I need the middle housing of an 80 mm servo motor. It carries the stator and takes its heat away. Distances are from the front joint.

The stator is 72 mm in diameter and 45 long, from 10 to 55 mm, and reacts 9.6 N m. The front shield enters with a 71.8 mm spigot, 3 mm long; the rear housing joins at 70 mm with a 69.9 mm spigot, 2.5 mm long. An O-ring of 1 mm cord seals each joint. Four M4 tie screws run the whole length at (-35, 21) mm from the axis and at the three places a quarter turn on.

Four M6 socket screws, heads 10 mm across, fix the front flange on a 90 mm circle at 45 degrees. They are tightened from the rear, past your part. On top, a cable box is held by four M3 screws on 32 x 30 mm, centred at 50 mm, and three phase wires come up through an 11 mm grommet beneath it. The motor slides into an 84 mm square opening. IP54, 400 a year.

Driver access to the flange screws shapes the section: each corner of the 80 mm square becomes a groove running the full length. Since the section is constant, an extrusion in 6063 gives the outline and the tie-screw holes at once, and conducts heat well.

The groove's 5.8 mm inner radius is centred on the M6 screw, so the head clears by 0.8 mm. It also leaves 3.2 mm of wall to the bore, where a sharp corner would leave under 1 mm.

The housing is cut to 70 mm and bored to 70 mm. From the front a 71.9 mm seat runs 55 mm deep; the stator is shrunk in, 0.1 mm tight, against the shoulder at its end. Both mouths have a 0.8 mm recess for the O-ring.

The phase hole sits at 61.5 mm, just behind the stator. The M3 threads are 16 mm off centre, where the wall is over 7 mm thick, so their holes, 5.8 mm deep, don't break into the bore.

The part in CadQuery (millimetres):

```python
"""Motor housing: z runs back from the front joint, y is up.

The names in _S and the phase hole's 77.5 count from the motor's mounting face, 16 mm ahead of that joint.
"""

import cadquery as cq

SHRINK = 0.1
CORE = {2.5: 2.05, 3: 2.5, 4: 3.3, 5: 4.2, 6: 5.0, 8: 6.8, 10: 8.5}
CLEAR = {2.5: 2.7, 3: 3.4, 4: 4.5, 5: 5.5, 6: 6.6, 8: 9, 10: 11}
FRAME = 80
GROOVE_AT, GROOVE_R, RIB_CHAMFER = 26, 5.8, 2.5
HOUSING_S = 16
BRAKE_HOUSING_S = 86
TIE_AT = (-35, 21)
STATOR_D = 72
STATOR_L = 45
STATOR_S = 26
STATOR_SEAT = STATOR_D - SHRINK
HOUSING_BORE = 70
FRAME_GLAND = (3, 0.8)
BOX_S = 66
BOX_SCREWS = (32, 30)
BOX_THREAD = 5
PHASE_HOLE = (11, 77.5)


def pinwheel(x, y):
    return [(x, y), (-y, x), (-x, -y), (y, -x)]


FRAME_CORNER = [(FRAME / 2, GROOVE_AT - RIB_CHAMFER), (FRAME / 2 - RIB_CHAMFER, GROOVE_AT), (GROOVE_AT, GROOVE_AT),
                (GROOVE_AT, FRAME / 2 - RIB_CHAMFER), (GROOVE_AT - RIB_CHAMFER, FRAME / 2)]
FRAME_OUTLINE = [pinwheel(x, y)[k] for k in range(4) for x, y in FRAME_CORNER]
TIE_HOLES = pinwheel(*TIE_AT)


def on_top(station):
    """A workplane on the motor's top face, z up and y toward the motor's front."""
    return cq.Workplane(cq.Plane(origin=(0, FRAME / 2, station), xDir=(1, 0, 0), normal=(0, 1, 0)))


def in_groove(edge):
    """Whether an edge runs along the inner corner of a frame groove."""
    c = edge.Center()
    return abs(abs(c.x) - GROOVE_AT) < 0.01 and abs(abs(c.y) - GROOVE_AT) < 0.01


HOUSING_L = BRAKE_HOUSING_S - HOUSING_S
STATOR_SEAT_L = STATOR_S + STATOR_L - HOUSING_S

housing = (
    cq.Workplane("XY")
    .polyline(FRAME_OUTLINE).close()
    .moveTo(0, 0).circle(HOUSING_BORE / 2)
    .pushPoints(TIE_HOLES).circle(CLEAR[4] / 2)
    .extrude(HOUSING_L)
    .edges("|Z").filter(in_groove).fillet(GROOVE_R)
)

# stator seat, and an O-ring's recess at each mouth of the bore
housing = (
    housing
    .copyWorkplane(cq.Workplane("XY"))
    .moveTo(0, 0).circle(STATOR_SEAT / 2).cutBlind(STATOR_SEAT_L)
    .moveTo(0, 0).circle((STATOR_SEAT + FRAME_GLAND[0]) / 2).cutBlind(FRAME_GLAND[1])
    .copyWorkplane(cq.Workplane("XY", origin=(0, 0, HOUSING_L)))
    .moveTo(0, 0).circle((HOUSING_BORE + FRAME_GLAND[0]) / 2).cutBlind(-FRAME_GLAND[1])
)

# phase hole and the box's tapped holes
housing = (
    housing
    .copyWorkplane(on_top(PHASE_HOLE[1] - HOUSING_S))
    .pushPoints([(0, 0)]).hole(PHASE_HOLE[0], FRAME / 4)
    .copyWorkplane(on_top(BOX_S - HOUSING_S))
    .rarray(*BOX_SCREWS, 2, 2).cboreHole(CORE[3], 3, BOX_THREAD, BOX_THREAD + 0.8)
)

result = housing
```
